This plate closes the hull of a small tracked robot and carries its arm column and electrics. Twenty a year. Datum: hull centre line, middle road wheel; x rearward, mm.

It rests on two side flanges, flat from 115 to 134 from centre, x −241 to 281, with M6 threads at y ±124, x −223, −63, 97, 257. On top stands a column flange at x −28: four M10, 144 x 102. It brings 59 N m fore and aft. Four M6 posts stand at (±225, ±85). Two upright motors, 76 in diameter, pass through at (163, ±60). A battery connector hangs below at (107.5, −42), with a 12 x 24 neck and M4 screws 40 apart across the hull.

Find places for a computer 110 x 90, driver 110 x 54, converter and fuse block 74 x 36, two contactors 44 x 36, resistor 30 x 18 and receiver 40 x 28. Each has two M4 ears, spaced its length plus 12. A circuit board needs M3 at 102 x 50. Damp surroundings: mastic beds the plate on the flanges and on the hull's end walls, which stop 0.5 mm lower. Walls and a cover close the room above it, x −235 to 269 and y ±106.5, so openings between hull and room may stay open.

A flat plate does all of this, so I laser cut it from 5 mm S235, then drill and tap it. It measures 522 x 268 mm and covers both flanges but for its rounded corners.

The column's 59 N m puts about 205 N on each bolt, 64 mm inside the flat support. Over a 60 mm strip, less its 11 mm bolt hole, that is 205 × 64 / 204 = 64 MPa, against a yield of 235. Threads settle the thickness as much as strength: 5 mm gives an M4 screw seven turns, so the sixteen module screws and four board standoffs go straight into the plate without loose nuts.

Both motors share one opening of 80 x 202 mm, which leaves 2 mm fore and aft of each. The connector's neck has a 13 x 25 mm slot. A 110 x 70 mm opening lies under the column. The driver sits behind the motors, the computer and fuses in front, and the contactors along one edge. Powder coat keeps off rust.

CAD program (build123d, mm):

```python
"""Deck. x and y run from the hull's datum; z is the height above the floor, with the underside at 220."""

import math
from build123d import *

UP = (0, 0, 1)
FAR = (0, 1, 0)
REAR = (1, 0, 0)
HANGS = (Align.CENTER, Align.CENTER, Align.MAX)
SIDES = (-1, 1)


def at(x, y, z, way=UP):
    """A place whose z axis points along way: out of the face that a screw's head bears on."""
    return Location(Plane((x, y, z), x_dir=FAR if way[0] else REAR, z_dir=way))


def grid(place, dx, dy):
    return [place * Pos(x, y, 0) for x in sorted({-dx / 2, dx / 2}) for y in sorted({-dy / 2, dy / 2})]


def raised(places, height):
    return [place * Pos(0, 0, height) for place in places]


CLEAR = {2: 2.4, 2.5: 2.9, 3: 3.4, 4: 4.5, 5: 5.5, 6: 6.6, 8: 9, 10: 11}
HULL_X = (-241, 281)
HULL_TOP = 220
HULL_FLANGE = 134
CARCASS = 8
LUG_H = 9.5
TRACK_PITCH = 26.5
CORD = 4
SPROCKET_TEETH = 21
SPROCKET_R = SPROCKET_TEETH * TRACK_PITCH / math.tau - CORD
TREAD = CARCASS + LUG_H
SPROCKET = (203, TREAD + SPROCKET_R)
BATTERY = (300, 150, 140)
BATTERY_X = -55
PLUG_Y = -42
DECK_T = 5
DECK_Z = HULL_TOP + DECK_T
BAY_X = 17
DECK_SCREWS = [at(BAY_X + x, side * 124, DECK_Z) for x in (-240, -80, 80, 240) for side in SIDES]
RECEPTACLE = at(BATTERY_X + BATTERY[0] / 2 + 12.5, PLUG_Y, HULL_TOP)
RECEPTACLE_SCREWS = grid(at(0, 0, DECK_T), 0, 40)
POSTS = grid(at(0, 0, DECK_Z), 450, 170)
COLUMN_X = -28
FLANGE_T = 8
FLANGE_HOLES = grid(at(0, 0, FLANGE_T), 144, 102)
ELECTRICS = {"Vision computer": ((110, 90, 45), [Pos(-169, 38, DECK_Z) * Rot(0, 0, 90)]),
             "Track driver": ((110, 54, 32), [Pos(238, 0, DECK_Z) * Rot(0, 0, 90)]),
             "Converter": ((74, 36, 24), [Pos(0, 86, DECK_Z)]),
             "Fuse block": ((74, 36, 30), [Pos(-171, -52, DECK_Z)]),
             "Contactor": ((44, 36, 48), [Pos(x, -86, DECK_Z) for x in (9, 83)]),
             "Precharge resistor": ((30, 18, 14), [Pos(80, -38, DECK_Z) * Rot(0, 0, 90)]),
             "Radio receiver": ((40, 28, 15), [Pos(-167, -90, DECK_Z)])}
STANDOFF_H = 8
BOARD_HOLES = (102, 50)
BOARD = Pos(94.5, 47, DECK_Z + STANDOFF_H) * Rot(0, 0, 90)


def bore(places, d, depth, start=0):
    with Locations(*raised(places, -start)):
        Cylinder(d / 2, depth, align=HANGS, mode=Mode.SUBTRACT)


def pad(place, length, width, radius, depth, mode=Mode.ADD):
    """A rounded rectangle extruded from place along its z axis."""
    with BuildSketch(Plane(place)) as outline:
        RectangleRounded(length, width, radius)
    extrude(outline.sketch, depth, dir=Plane(place).z_dir, mode=mode)


def pocket(place, length, width, radius, depth):
    pad(place, length, width, radius, -depth, Mode.SUBTRACT)


def ear_screws(place, size):
    return grid(place * Pos(0, 0, 3), size[0] + 12, 0)


with BuildPart() as deck:
    pad(at(sum(HULL_X) / 2, 0, HULL_TOP), HULL_X[1] - HULL_X[0], 2 * HULL_FLANGE, 8, DECK_T)
    pocket(at(SPROCKET[0] - 40, 0, DECK_Z), 80, 202, 12, DECK_T)  # track motors
    pocket(at(COLUMN_X, 0, DECK_Z), 110, 70, 12, DECK_T)  # under the column
    pocket(RECEPTACLE * Pos(0, 0, DECK_T), 13, 25, 6, DECK_T)
    bore([RECEPTACLE * p for p in RECEPTACLE_SCREWS], CLEAR[4], DECK_T)
    bore(DECK_SCREWS + POSTS, CLEAR[6], DECK_T)
    bore([Pos(COLUMN_X, 0, DECK_Z) * p for p in FLANGE_HOLES], CLEAR[10], DECK_T, FLANGE_T)
    bore([p for size, places in ELECTRICS.values() for place in places for p in ear_screws(place, size)], 4, DECK_T, 3)
    bore(grid(BOARD, *BOARD_HOLES), 3, DECK_T, STANDOFF_H)

result = deck.part
```
